Two of these bars, one at each end of a pair of rollers, make a frame that stretches embroidery cloth. Take the bar's pivot as the datum.

An M6 screw passes through the pivot, with a 14.5 mm collar on the inner face and a 26 mm square spacer clamped to the outer face. The rollers are 20 mm across. An M6 stud stands 25 mm out of each roller end, goes through the bar and takes a 1.6 mm washer, 18 across, and a knob needing 6 mm of thread. The roller must turn with its stud when the knob is slack.

The user sets the rollers' axes at least 250 mm apart for large work and 190 or less for small, with the frame balanced on the pivot. The frame turns right over above the user's lap, so nothing may reach more than 180 mm from the pivot. A hand presses 20 N on either roller.

Yearly need: 6,000.

I use a beech bar, 318 x 24 x 15, sawn from planed strip, then drilled and routed. The 15 thickness leaves 8.4 of stud beyond the washer.

Holes at 84, 114 and 144 on each side of the pivot set the rollers 168 to 288 apart, in steps of 30 at either end. A slot would give any spacing, but the clamped roller could then creep along it under the cloth's pull; a hole cannot let it.

All seven holes are 6.5, so one drill makes them, and the studs turn in them as plain bearings. The bar is symmetric end to end and face to face, so the same piece fits left and right.

If one bar took the whole hand load, 20 N x 144 mm = 2.9 N m would stress the section at the pivot hole to about 2 MPa, which is little for beech. The ends have 10 mm corners and the edges are rounded by 2, to be kind to hands and cloth.

The part in CadQuery (millimetres):

```python
"""Side bar."""

import cadquery as cq

STRIP_T, EDGE_R = 15, 2  # thickness of the planed strip, and the rounding of its edges
HOLE_D = 6.5  # clearance for M6
BAR_L, BAR_W, BAR_R = 318, 24, 10
FIRST_HOLE, HOLE_PITCH = 84, 30  # from the pivot
ROLLER_HOLES = [FIRST_HOLE + k * HOLE_PITCH for k in range(3)]
BAR_HOLES = sorted([(0, 0), *[(way * x, 0) for x in ROLLER_HOLES for way in (-1, 1)]])

bar = (
    cq.Workplane("XY")
    .box(BAR_L, BAR_W, STRIP_T)
    .edges("|Z")
    .fillet(BAR_R)
    .faces("|Z")
    .edges()
    .fillet(EDGE_R)
    .faces(">Z")
    .workplane()
    .pushPoints(BAR_HOLES)
    .hole(HOLE_D)
)

result = bar
```
